- Keeps the turns of a film roll in line at one end of its spool. Eight are needed a year.
- The roll grows from 152 to 340 mm across. Film is 241.3 mm wide on a core 246 mm long.
- From the spool's axis: a 131.94 mm spigot passes through the part and centres it; four M5 screws pass through on a 142 mm circle, the first at 45 degrees.
- It is clamped between the core's end and a disc 152 mm across.
- On the supply side, a fixed drum of 196 mm inside radius surrounds the spool.
- On the take-up side, at one end of the spool, a fixed solenoid begins 5 mm beyond the core's end, 105 to 137 mm from the axis.
- Film may lean on it with a few newtons. It turns at up to 60 rpm, in air or vacuum.

Film only brushes this part, so a flat disc does the job: 3 mm 5052-H32 sheet, laser-cut with all its holes in one go.

The radius is 182 mm. That stands 12 mm above a full roll, so a loose outer turn stays inside, and still clears the drum by 14 mm. The 3 mm sheet passes the take-up's solenoid by 2 mm, so the disc must lie flat within 1 mm. The centre hole is 132.3 mm, an easy fit over the spigot, and the screw holes are 5.5 mm.

Eight 53 mm holes on a 258 mm circle take out about a fifth of the metal, leaving roughly 0.6 kg. Between neighbouring holes 45.7 mm remains, and the outer 26.5 mm is an unbroken rim that guides the last turns.

CAD program (CadQuery, mm):

```python
"""Terrain flange."""

import cadquery as cq

CLEAR = {3: 3.4, 4: 4.5, 5: 5.5, 6: 6.6, 8: 9, 10: 11}  # clearance holes

TERRAIN_FILM = 241.3
STAR_FILM = 70
SUPPLY_ROLL_R, STAR_ROLL_R, CORE_D = 170, 140, 152
CORE_BORE = 132
SPOOL_CIRCLE = 142
SPOOL_FLANGE_T = 3
FILMS = {  # core length, radius of the full roll, film width
    "Terrain": (246, SUPPLY_ROLL_R, TERRAIN_FILM),
    "Star": (74, STAR_ROLL_R, STAR_FILM),
}


def spool_seats(workplane):
    """The places of the four clamping screws, the first at 45 degrees."""
    return workplane.polarArray(SPOOL_CIRCLE / 2, 45, 360, 4)


film = "Terrain"

radius = FILMS[film][1] + 12
flange = (
    cq.Workplane("XY")
    .circle(radius)
    .circle((CORE_BORE + 0.3) / 2)
    .extrude(SPOOL_FLANGE_T)
)
flange = spool_seats(flange.faces(">Z").workplane(origin=(0, 0, 0))).hole(CLEAR[5])
flange = (
    flange.faces(">Z")
    .workplane(origin=(0, 0, 0))
    .polarArray((radius + CORE_D / 2) / 2, 0, 360, 8)
    .hole(round((radius - CORE_D / 2) / 2))
)

result = flange
```
